- Holds eight dispensing nozzles in a row at 9 mm pitch. The user presses it into a cradle, where it must stay, and pulls it out upward, by hand, with less than 50 N.
- Origin: centre of the cradle's bay, at its underside; x along the row, z up.
- Cradle: bay 83 x 12 mm. The end walls and the −y wall are 15 high, the −y wall 3 thick. The +y wall is 20 high, with ribs 3 wide and 1.8 proud at x 0 and ±17.5. Two sprung balls at x ±32, z 7.5 push toward −y.
- Nozzles: pressed in from below, shank 4.08 with a 4.3 ring, 4 long. The tips reach 5 below their seat and must stand at z −11.
- Hoses: from above, 3 mm, swelling to 3.2 on the nozzles' barbs.
- If the lift drives the nozzles onto a plate, the block may ride up out of the cradle.
- Water, ethanol, autoclaving at 121 °C. 300 a year.

The block goes into the autoclave with its nozzles, so it is polypropylene. At 300 a year it is milled from both sides, which saves a mould.

- **Fit:** 82.6 x 11.8 mm, with 0.2 mm at each end and 0.1 mm at each side. A shoulder rests on the 15 mm wall and sets the height.
- **Grooves:** three, in the +y face only, so the block enters one way round. The middle one is 3.1 mm wide and locates; the outer two have 3.3 mm, so they do not fight it. Flared mouths and a bevelled lower edge help it in.
- **Fingers:** one at each end, 2.6 mm thick, with a bead that hooks 0.5 mm under the cradle. Bending it aside strains the root by 1.5 x 2.6 x 0.5 / 17.3² = 0.7%. The bead's upper side slopes, so a pull or a crash clicks the block out.
- **Nozzle holes:** reamed 4.0 mm and 4 mm deep at z −6, then 3.8 mm to the top, which clears the swollen hose.

The model, in CadQuery:

```python
"""Nozzle block."""

import math

import cadquery as cq

well_pitch = 9
cradle_y = (-9, 11.5)
cradle_h = (15, 20)
bay = (83, 12)
ribs = (-17.5, 0, 17.5)
rib_w = 3
rib_h = 1.8
channels = [(k - 3.5) * well_pitch for k in range(8)]  # pitch 9
port_d = 4
head_z, head_play, head_lead = (-6, 33), 0.1, 2
finger_t, finger_gap, finger_root, finger_bite = 2.6, 3.4, 18, 0.5
shank_l = 4


def block(x, y, z):
    """A box between two limits on each axis."""
    return (
        cq.Workplane("XY")
        .box(x[1] - x[0], y[1] - y[0], z[1] - z[0], centered=False)
        .translate((x[0], y[0], z[0]))
    )


def both(half):
    return -half, half


end, half = bay[0] / 2 - 0.2, bay[1] / 2 - head_play
body, bead = end - finger_t - finger_gap, bay[0] / 2 + finger_bite

# a finger at each end clicks under the cradle and then lies unstressed
side = [(end - 1, head_z[0]), (bead, -1.4), (bead, -0.8), (end, 0.2), (end, head_z[1])]
head = (
    cq.Workplane("XZ")
    .polyline(side + [(-x, z) for x, z in reversed(side)])
    .close()
    .extrude(half, both=True)
)
gaps = (
    cq.Workplane("XZ")
    .pushPoints([(x, head_z[0]) for x in both(body + finger_gap / 2)])
    .slot2D(2 * (finger_root - head_z[0]), finger_gap, 90)
    .extrude(half, both=True)
)
head = head.cut(gaps)
head = head.union(block(both(body), (cradle_y[0] + 0.5, 0), (cradle_h[0], head_z[1])))

# lead-in
lead = (
    cq.Workplane("YZ")
    .polyline([
        (half, head_z[0] + head_lead),
        (half - head_lead * math.tan(math.radians(30)), head_z[0]),
        (half, head_z[0]),
    ])
    .close()
    .extrude(bay[0], both=True)
)
head = head.cut(lead).cut(lead.mirror("XZ"))

# the middle groove locates; the mouths flare
for x in ribs:
    w = rib_w + (0.3 if x else 0.1)
    foot = (w + 3.5) / 2
    top = foot - 5 / math.tan(math.radians(70))
    groove = (
        cq.Workplane("XZ", origin=(x, half, head_z[0]))
        .rect(w, head_z[1] - head_z[0], centered=(True, False))
        .extrude(rib_h)
    )
    mouth = (
        cq.Workplane("XZ", origin=(x, half, head_z[0]))
        .polyline([(-foot, 0), (foot, 0), (top, 5), (-top, 5)])
        .close()
        .extrude(rib_h)
    )
    head = head.cut(groove).cut(mouth)

seats = cq.Workplane(cq.Plane((0, 0, head_z[0]), (1, 0, 0), (0, 0, -1)))
head = (
    head.copyWorkplane(seats)
    .pushPoints([(x, 0) for x in channels])
    .cboreHole(port_d - 0.2, port_d, shank_l)  # clears a hose that is on its barb
)

result = head
```
